- Carries light from a status lamp on a circuit board to a hole in the card's end bracket, so that it is seen from outside.
- Datum: the lamp's centre, on the board's front face. The lamp shines straight up and is at most 0.8 mm high.
- The bracket stands square to the board. Its inner face is 10.04 mm from the lamp and its outer face 10.9 mm. The hole is 3.1 mm across, centred 4.2 mm above the board. The bracket is slid on along the board after the pipe is fixed.
- The board is 1.57 mm thick. From 1 to 7.3 mm toward the bracket, a strip 3 mm wide is free on both faces and may be drilled. Nothing may stand over 2.67 mm behind the board.
- No load beyond handling; indoor air.
- Moulds open in two halves, without slides.
- 40,000 a year.

Light has to turn through 90° within 4.2 mm of height. At 40,000 a year I mould the pipe in clear polycarbonate, as a 2.5 mm round rod. That leaves 0.3 mm all round in the bracket's hole, and the nose stops 0.3 mm short of the outer face.

The rod starts 1 mm above the board, clear of the lamp. Its bend has a 3.1 mm centreline radius, nearly all of the 3.2 mm left up to the hole's axis. Light along the inside of the bend meets the outer wall at about 25°, under the 39° that polycarbonate needs to reflect it fully, so some leaks. Brightness must be tested.

A foot 1.6 mm wide, narrower than the rod, carries it on the board. Two 1.3 mm pegs stop it turning; their ends are melted into 2.4 mm heads, 0.6 mm thick, behind the board. The mould parts on the plane of symmetry, so no slide is needed. The gate is at a peg's end, where staking hides its mark.

CAD program (OpenSCAD, mm):

```openscad
// Light pipe.

$fn = 96;

BOARD_T = 1.57;
LAMP_Z = 4.2;
PIPE_D = 2.5;
PIPE_BEND = 3.1;
PIPE_GAP = 1;
PIPE_NOSE = -10.6;
PEG_XS = [-2.9, -5.6];
PEG_D = 1.3;
STAKE_D = 2.4;
STAKE_T = 0.6;
FOOT_L = 5;
FOOT_W = 1.6;
PEG_L = BOARD_T + STAKE_T * pow(STAKE_D / PEG_D, 2); // before its end is staked
staked = true;
eps = 0.01;

module pipe() {
    translate([0, 0, PIPE_GAP])
        cylinder(d = PIPE_D, h = LAMP_Z - PIPE_BEND - PIPE_GAP + eps);

    translate([-PIPE_BEND, 0, LAMP_Z - PIPE_BEND])
        rotate([90, 0, 0])
            rotate_extrude(angle = 90)
                translate([PIPE_BEND, 0])
                    circle(d = PIPE_D);

    translate([PIPE_NOSE, 0, LAMP_Z])
        rotate([0, 90, 0])
            cylinder(d = PIPE_D, h = -PIPE_BEND - PIPE_NOSE + eps);
}

module foot() {
    translate([(PEG_XS[0] + PEG_XS[1]) / 2 - FOOT_L / 2, -FOOT_W / 2, 0])
        cube([FOOT_L, FOOT_W, LAMP_Z]);
}

module peg() {
    // a staked peg runs on into the middle of its stake
    length = staked ? BOARD_T + STAKE_T / 2 : PEG_L;
    translate([0, 0, -length])
        cylinder(d = PEG_D, h = length + eps);

    if (staked)
        translate([0, 0, -BOARD_T - STAKE_T])
            cylinder(d = STAKE_D, h = STAKE_T);
}

union() {
    pipe();
    foot();
    for (x = PEG_XS)
        translate([x, 0, 0])
            peg();
}
```
